Three nested springs help a robot's shoulder carry its arm. They need a can that rocks on two pivots. Datum: where pivot axis and rod axis cross; x runs forward along the rod.

- Springs: 304, 244 and 192 mm outside. Their front ends rest at x = 337, 345 and 353 and must stay centred. Together they push forward with up to 31.5 kN.
- A 304 mm piston enters from behind; its hub comes back to x = −153.
- Front: a rod guide with a 76 mm body, its flange at x = 373, six M8 on a 104 mm circle and an O-ring 80 × 2.
- Rear: a cover with nine M10 at 187 mm radius, in threes 19° apart about 115°, 235° and 355°.
- Pivot pins: 60 mm feet starting 184 mm from the rod axis, each held by an M16; bearings centred at 215.5. Fixed lugs begin at 192.
- Wash-down. 1,000 a year.

The shape is a deep can with bosses, lobes and stepped seats, and 1,000 a year pay for a pattern and core. I cast it in ductile iron, flange up.

It is 340 across with 13 mm walls, which leaves the piston 5 mm all round. The springs stress that wall by only 31,500 / 13,355 = 2.4 MPa. The front wall has three cast steps, 8 deep with 2 mm of play, so each coil centres itself without machining.

Each pivot takes 15.8 kN. A seat 4 mm deep bears the shear, and the M16 clamps the pin's foot against the moment of 500 N·m, 31.5 mm from the bearing's middle. The pads end at 188, 4 clear of the lugs.

At the rear, three lobes hold the nine screws, which saves a full flange ring. Machining is limited to the end face, the nose with its guide bore and O-ring seat, the pivot pads with their seats, and the threads. An ear on top takes a lifting hook.

The part in FreeCAD (millimetres):

```python
"""Balancer housing."""

import math
import FreeCAD as App
import Part
from FreeCAD import Vector

STOCK = 3  # left on cast faces that are machined
O = (0, 0)
PITCH = {8: 1.25, 10: 1.5, 16: 2}
TAP_DRILL = {8: 6.8, 10: 8.5, 16: 14}


def spot(axis, at, level):
    u, v = at
    return {"X": Vector(level, u, v), "Y": Vector(u, level, v), "Z": Vector(u, v, level)}[axis[-1]]


def sign(way):
    return -1 if way[0] == "-" else 1


def toward(way):
    return spot(way, O, sign(way))


def polar(radius, angle, centre=O):
    return (centre[0] + radius * math.cos(math.radians(angle)), centre[1] + radius * math.sin(math.radians(angle)))


def bolt_circle(diameter, count, start=0, centre=O):
    return [polar(diameter / 2, start + 360 * k / count, centre) for k in range(count)]


def rounded(corners):
    """Outline in the XZ plane through corners (u, v) or (u, v, radius)."""
    points, arcs = [Vector(c[0], 0, c[1]) for c in corners], []
    for k, corner in enumerate(corners):
        p, r = points[k], corner[2] if len(corner) > 2 else 0
        a, b = (points[k - 1] - p).normalize(), (points[(k + 1) % len(points)] - p).normalize()
        half = a.getAngle(b) / 2
        arcs.append((p + a * (r / math.tan(half)), p + (a + b).normalize() * (r / math.sin(half) - r), p + b * (r / math.tan(half))) if r else (p,))
    return through(arcs)


def belt(discs):
    """Outline in the YZ plane drawn taut round discs (u, v, radius), listed anticlockwise."""
    def normal(a, b):
        return math.degrees(math.atan2(b[1] - a[1], b[0] - a[0]) - math.acos((a[2] - b[2]) / math.dist(a[:2], b[:2])))
    arcs = []
    for k, disc in enumerate(discs):
        start = normal(discs[k - 1], disc)
        wrap = (normal(disc, discs[(k + 1) % len(discs)]) - start) % 360
        arcs.append(tuple(Vector(0, *polar(disc[2], start + wrap * f, disc)) for f in (0, 0.5, 1)))
    return through(arcs)


def through(arcs):
    edges = []
    for arc, following in zip(arcs, arcs[1:] + arcs[:1]):
        if len(arc) == 3:
            edges.append(Part.Arc(*arc).toShape())
        if (following[0] - arc[-1]).Length > 1e-6:
            edges.append(Part.LineSegment(arc[-1], following[0]).toShape())
    return Part.Face(Part.Wire(edges))


def spun(way, profile, at=O, level=0):
    """The profile (radius, level, corner radius) revolved about the axis through at, its levels counted along way."""
    solid = rounded(profile).revolve(Vector(0, 0, 0), Vector(0, 0, 1), 360)
    if solid.Volume < 0:
        solid.reverse()
    solid.Placement = App.Placement(spot(way, at, level), App.Rotation(Vector(0, 0, 1), toward(way)))
    return solid


def bore(way, d, top, floor, lead=0):
    """lead: chamfer of a fit."""
    r = d / 2
    mouth = [(r, top - sign(way) * lead)] * bool(lead) + [(r + lead, top)]
    return spun(way[-1], [(0, floor), (r, floor), *mouth, (0, top)])


def faced(way, d, level):
    return bore(way, d, level + sign(way) * (STOCK + 1), level)


def tapped(way, spots, thread, top, length, through=False):
    """length: of the thread, or of the wall that it goes through."""
    length += 2.5 * PITCH[thread] * through
    depth = math.ceil(length + 2 * PITCH[thread])
    r = TAP_DRILL[thread] / 2
    steps = [(0, -depth - 0.6 * r), (r, -depth), (r, -length), (thread / 2, -length), (thread / 2, 0), (0, 0)]
    return [spun(way, steps, at, top) for at in spots]


def ring_depth(size):
    """size: an O-ring's bore and cord; it is squeezed by a fifth."""
    return round(0.79 * size[1], 1)


def ring_width(size):
    return math.ceil(size[0] + 2.05 * size[1])


def ring_seat(way, level, size):
    return bore(way, ring_width(size), level, level - sign(way) * ring_depth(size))


CAN_R, CAN_WALL, CAN_REAR, CAN_FRONT, CAN_NOSE = 170, 13, -155, 337, 373
TRUNNION_PAD, LIFTING_EAR = 188, 125
SEAT_STEP, SEAT_PLAY = 8, 2  # each spring is centred by a step of its own: from inside on the piston, from outside in the front wall
SPRINGS = {"outer": (304, 24, 5, "right", 0), "middle": (244, 20, 6.25, "left", SEAT_STEP), "inner": (192, 16, 8.25, "right", 2 * SEAT_STEP)}  # outside, wire, active coils, hand, ahead by
LOBES = (115, 235, 355)
END_SCREWS = [polar(187, lobe + k * 19) for lobe in LOBES for k in (-1, 0, 1)]
END_FLANGE = [disc for lobe in LOBES for disc in (*((*polar(183, lobe + k * 19), 20) for k in (-1, 0, 1)), (*polar(62, lobe + 60), 120))]
GUIDE_SCREWS = bolt_circle(104, 6, 30)
GUIDE_BODY, GUIDE_RING = 76, (80, 2)


def balancer_housing_casting():
    inside = CAN_R - CAN_WALL
    part = spun("X", [(0, CAN_REAR), (CAN_R, CAN_REAR), (CAN_R, CAN_FRONT + 12, 26), (128, CAN_FRONT + 16, 4), (124, CAN_FRONT + 26, 6),
                      (86, CAN_FRONT + 29, 4), (82, CAN_NOSE + STOCK, 3), (0, CAN_NOSE + STOCK)])

    # trunnions, blended into the can
    end = TRUNNION_PAD + STOCK
    tip = 104 / 2 - (end - 140) * math.tan(math.radians(8))
    part = part.fuse([spun(way, [(0, 140), (104 / 2, 140), (tip, end, 3), (0, end)]) for way in ("-Y", "+Y")])
    seams = [e for e in part.Edges if abs(e.CenterOfMass.x) < 60 and 150 < abs(e.CenterOfMass.y) < CAN_R + 2]
    part = part.makeFillet(8, seams)

    # lifting ear
    ear = rounded([(-40, 150, 6), (40, 150, 6), (21, 200, 14), (-21, 200, 14)])
    ear = ear.translated(Vector(LIFTING_EAR, -9, 0)).extrude(Vector(0, 18, 0))
    ear = ear.makeFillet(4, [e for e in ear.Edges if abs(e.CenterOfMass.y) > 9 - 0.01])

    # end flange
    flange = belt(END_FLANGE).translated(Vector(CAN_REAR - STOCK, 0, 0)).extrude(Vector(STOCK + 44, 0, 0))
    flange = flange.makeFillet(9, [e for e in flange.Edges if e.CenterOfMass.x > CAN_REAR + 44 - 0.01])
    part = part.fuse(ear).fuse(flange)

    seats = [(outside / 2 + SEAT_PLAY, CAN_FRONT + ahead + x, 2) for outside, *_, ahead in SPRINGS.values() for x in (-SEAT_STEP, 0)]
    part = part.cut(spun("X", [(0, CAN_REAR - 9), (inside, CAN_REAR - 9), (inside, CAN_FRONT - 24), *seats, (72, seats[-1][1], 4), (64, CAN_FRONT, 3),
                               (GUIDE_BODY / 2 - STOCK, CAN_FRONT), (GUIDE_BODY / 2 - STOCK, CAN_NOSE + 9), (0, CAN_NOSE + 9)]))
    return part.cut(Part.makeCylinder(14 / 2, 20, Vector(LIFTING_EAR, -10, 184), Vector(0, 1, 0)))


BALANCER_HOUSING_CUTS = [
    faced("-X", 412, CAN_REAR),  # end face
    *tapped("-X", END_SCREWS, 10, CAN_REAR, 21),  # end cover screws
    faced("+X", 170, CAN_NOSE),  # nose
    ring_seat("+X", CAN_NOSE, GUIDE_RING),
    bore("+X", GUIDE_BODY, CAN_NOSE - ring_depth(GUIDE_RING), CAN_FRONT - 1, 1),  # guide seat
    *tapped("+X", GUIDE_SCREWS, 8, CAN_NOSE, 18),  # guide screws
]
for way in ("+Y", "-Y"):
    BALANCER_HOUSING_CUTS += [
        faced(way, 100, sign(way) * TRUNNION_PAD),  # pivot pad
        bore(way, 60, sign(way) * TRUNNION_PAD, sign(way) * (TRUNNION_PAD - 4), 0.5),  # pivot pin seat
        *tapped(way, [O], 16, sign(way) * (TRUNNION_PAD - 4), 28, True),  # pivot screw
    ]

blank = balancer_housing_casting()
result = blank.cut(BALANCER_HOUSING_CUTS).removeSplitter()
Part.show(result)
```
